A servo motor stands upright on top of a slide in a paint booth, and needs a cover that fitters can lift off with one small key. Heights are from the top face of the motor's housing.

The motor's body is round, 38 mm in diameter, and ends at 83 mm. Along its back runs a rib with the cable sockets, 15 mm wide, reaching 24 mm from the axis, from 4 to 75 mm high. The plugs must stay accessible with the cover on; the widest, the motor's power plug, is 18 mm across and sits centred on the rib's face. The housing has a round recess on the motor's axis, 54 mm in diameter and 7 mm deep, with an M3 set screw through each side at half its depth. Motor screw heads stand 1 mm below the recess, 23 mm from the axis.

The motor warms in use. Mist settles on top. We build 100 a year.

The motor and its recess are both round, so the cover is turned. I use 6061-T6, which spreads the motor's heat, and cut it from solid: at 100 a year a drawn cup wouldn't repay its tool.

The shell is 47 mm outside with a 1.5 mm wall, leaving 3 mm of air round the motor. It stands 86 mm high with a 2 mm top, 1 mm above the motor. The thin wall is bored in soft jaws, so that the chuck doesn't squeeze it out of round.

The foot widens to 53.9 mm and drops 7 mm into the recess. It centres the cover, and the two set screws grip it there.

A slot in the back, 17 mm wide, lets the socket rib stand out with 1 mm at each side. It is open at the foot, so the cover slides straight down over the motor, and ends at 78 mm. The power plug overhangs the slot by 0.5 mm at each side and would catch the foot, so the power is switched off and that plug pulled by hand before the cover is lifted; it goes back in once the cover is on. The top stays closed against falling mist. The motor's temperature under the cover is still to be measured. Anodised.

The part in build123d (millimetres):

```python
"""Z motor cover. It slides down over the motor's round body; the rib with the sockets stands out through the slot.

Zero lies on the motor's axis, in the top face of its housing. The cover is drawn turned half round: its back, with the slot, looks toward -Y.
"""

import math
from build123d import *

BACK = (0, 1, 0)
Z_COVER_D, Z_COVER_H, Z_COVER_WALL = 47, 86, 1.5
Z_COVER_SLOT = (17, 78)  # in its back and open at the foot, for the motor's sockets: width, top
Z_SPIGOT_D, Z_COVER_IN = 54, 7  # the cover's foot, sunk in the motor seat


def across(width):
    return -width / 2, width / 2


def outline(points):
    """A face through corners (x, y); a third number rounds that corner."""
    runs = []
    for before, corner, after in zip(points[-1:] + points[:-1], points, points[1:] + points[:1]):
        at = Vector(corner[:2])
        if len(corner) == 2:
            runs.append([at])
            continue
        a, b = (Vector(before[:2]) - at).normalized(), (Vector(after[:2]) - at).normalized()
        half = math.acos(a.dot(b)) / 2
        reach, inset = corner[2] / math.tan(half), corner[2] / math.sin(half) - corner[2]
        runs.append([at + a * reach, at + (a + b).normalized() * inset, at + b * reach])
    edges = []
    for run, following in zip(runs, runs[1:] + runs[:1]):
        edges += [Edge.make_three_point_arc(*run)] if len(run) == 3 else []
        edges += [Edge.make_line(run[-1], following[0])] if (run[-1] - following[0]).length > 1e-6 else []
    face = Face(Wire(edges))
    return face if face.normal_at().Z > 0 else -face


def rounded(xs, ys, r):
    return outline([(xs[0], ys[0], r), (xs[1], ys[0], r), (xs[1], ys[1], r), (xs[0], ys[1], r)])


def run(face, y0, y1, mode=Mode.ADD):
    """Extrudes a section (x, z) along y."""
    extrude(face.moved(Plane.XZ.offset(-y0).location), amount=y1 - y0, dir=BACK, mode=mode)


def spin(profile, axis=Axis.Z, mode=Mode.ADD):
    """Revolves a half section (radius, along) about z or y."""
    face = outline(profile)
    revolve(face.moved(Plane.XZ.location) if axis == Axis.Z else face, axis=axis, mode=mode)


Z_COVER_R, Z_SPIGOT_R, Z_COVER_TOP = Z_COVER_D / 2, (Z_SPIGOT_D - 0.1) / 2, 2
Z_COVER_PROFILE = [(0, Z_COVER_H), (Z_COVER_R - 1, Z_COVER_H), (Z_COVER_R, Z_COVER_H - 1), (Z_COVER_R, 0, 0.4), (Z_SPIGOT_R, 0),
                   (Z_SPIGOT_R, 0.5 - Z_COVER_IN), (Z_SPIGOT_R - 0.5, -Z_COVER_IN),
                   (Z_COVER_R - Z_COVER_WALL, -Z_COVER_IN), (Z_COVER_R - Z_COVER_WALL, Z_COVER_H - Z_COVER_TOP), (0, Z_COVER_H - Z_COVER_TOP)]


def z_cover_slot():
    return rounded(across(Z_COVER_SLOT[0]), (-3 * Z_COVER_IN, Z_COVER_SLOT[1]), 5.2)


with BuildPart() as part:
    spin(Z_COVER_PROFILE)
    run(z_cover_slot(), -Z_SPIGOT_D / 2, 0, Mode.SUBTRACT)

result = part.part
```
